- A moving gantry floats on three air pads over lapped granite. This part is the face of one pad, and vacuum must pull it down with about 100 N.
- Datum: the pad's centre, x along its length.
- Pad body above the face: air at 4.5 bar comes in two ring grooves, 2 mm wide. Each runs round a rectangle 40 mm long and 34 mm wide, centred at x = -50 and x = +50 mm. Vacuum, 0.6 bar below ambient, comes by a 2.5 mm hole at x = -19, y = -7 mm.
- The beam over the pad has a sole 48 mm wide; keep within it.
- Film: 10 µm.
- Weight on the most loaded pad: about 540 N, estimated.
- Speed up to 2 m/s. The pad may touch down when air is lost, and must not score the granite.
- Clean room, 22 ±1 °C. 36 pieces a year.

I put the vacuum in the middle and leave a bearing field at each end, over the two ring grooves.

The pocket is 50 x 34 mm and 0.5 mm deep. At 0.06 N/mm² it pulls with 1,680 x 0.06 = 100 N. A 2.5 mm hole joins it to the body's vacuum port.

The whole face is 150 x 44 mm, which fits under the 48 mm sole. The two end fields, 50 x 44 mm each, have 4,400 mm² to carry 540 + 100 = 640 N; the 5 mm strips beside the pocket lie over no groove and don't count. So the film needs 0.15 N/mm² on average, or 1.5 bar of the 4.5 supplied.

The material is porous graphite, 3 mm thick: it meters the air through its pores and lands on granite without scoring it. Being porous, it would also leak from the grooves into the pocket, 4 mm away, so the pocket's floor is sealed with glue, as are the outer edges. The face is milled, glued to its body, and only then ground and lapped flat.

The model, in build123d:

```python
"""Gantry pad face."""

from collections import namedtuple
from build123d import *

AIR_GAP = 0.01
FACE_T = 3
PLENUM = 0.5
PAD_PORT_Y = 7
PAD_VACUUM_D = 2.5
Pad = namedtuple("Pad", "length width height margin pocket", defaults=(5, None))  # margin: from the side to the groove; pocket: for vacuum
BASE, BASE_Z = (1120, 1140, 170), 830
BASE_TOP = BASE_Z + BASE[2]
END_BEAM_Z = 1020
GANTRY_PAD = Pad(150, 44, END_BEAM_Z - BASE_TOP - AIR_GAP, pocket=(50, 34))


def span(size, middle=0):
    return middle - size / 2, middle + size / 2


def pad_vacuum(pad):
    return 6 - pad.pocket[0] / 2, -PAD_PORT_Y


CUT = Mode.SUBTRACT
PLANES = {"X": (Plane.YZ, 1), "Y": (Plane.XZ, -1), "Z": (Plane.XY, 1)}  # sketches are in (y, z), (x, z) and (x, y)


def rect(us, vs, radius=0):
    return [(us[0], vs[0], radius), (us[1], vs[0], radius), (us[1], vs[1], radius), (us[0], vs[1], radius)]


def sketch(plane, outline):
    """A polygon through (u, v), or (u, v, corner radius)."""
    with BuildSketch(plane) as profile:
        Polygon(*(p[:2] for p in outline), align=None)
        for u, v, radius in (p for p in outline if len(p) > 2 and p[2]):
            fillet(profile.vertices().sort_by_distance((u, v, 0))[0], radius)
    return profile.sketch


def prism(axis, outline, ends, mode=Mode.ADD):
    plane, sign = PLANES[axis]
    extrude(sketch(plane.offset(sign * min(ends)), outline), abs(ends[1] - ends[0]), dir=plane.z_dir * sign, mode=mode)


def boss(axis, d, ends, centres=((0, 0),), mode=Mode.ADD):
    plane, sign = PLANES[axis]
    with Locations(plane.offset(sign * sum(ends) / 2)), Locations(*centres):
        Cylinder(d / 2, abs(ends[1] - ends[0]), mode=mode)


def bore(axis, d, ends, centres=((0, 0),)):
    boss(axis, d, ends, centres, CUT)


pad = GANTRY_PAD

with BuildPart() as part:
    prism("Z", rect(span(pad.length), span(pad.width), pad.margin - 4), (0, FACE_T))
    if pad.pocket:
        prism("Z", rect(*map(span, pad.pocket), 5), (0, PLENUM), CUT)
        bore("Z", PAD_VACUUM_D, (0, FACE_T), [pad_vacuum(pad)])

result = part.part
```
